The seedling platform of our planter slides sideways, and its upper end hangs on a bar that we need designed. The bar is fixed in two 6 mm steel side plates whose middles stand 1,000 mm apart; each has a 25.3 mm round hole. Two plastic blocks, 600 mm apart, run on it with jaws 25.6 mm wide and travel 133 mm to each side of the middle. Each presses with up to 350 N, square to the bar. The blocks run dry, in splashing mud, and the side plates are painted after the bar is in place. Yearly need: 100.

A plain length of polished 304 stainless tube, 25 mm in diameter with a 2 mm wall, needs no machining beyond the saw. Paint would wear off under the blocks and carbon steel would then rust and grind them down, so the bar stays bare and is masked while the frame is painted.

The worst case is the end of the travel, with the blocks at 333 and 933 mm from one plate. Taken as resting freely on both plates, the bar sees 257 N x 333 mm = 86 N m. The tube's section modulus is 770 mm³, which gives 111 MPa, about half of yield. Welding the ends stiffens it further.

The tube is 1,020 mm long. It passes through both plates and stands out 7 mm at each side, which leaves room for a weld all round on the outside, away from the running surface.

The model, in CadQuery:

```python
"""Guide bar."""

import cadquery as cq

CHEEK_Y = 500
GUIDE_BAR = ((25, 2), 2 * CHEEK_Y + 20)


def sawn(stock, length):
    """A length of round stock (diameter, wall) along Z about its middle."""
    diameter, wall = stock
    return (
        cq.Workplane("XY")
        .circle(diameter / 2)
        .circle(diameter / 2 - wall)
        .extrude(length / 2, both=True)
    )


result = sawn(*GUIDE_BAR)
```
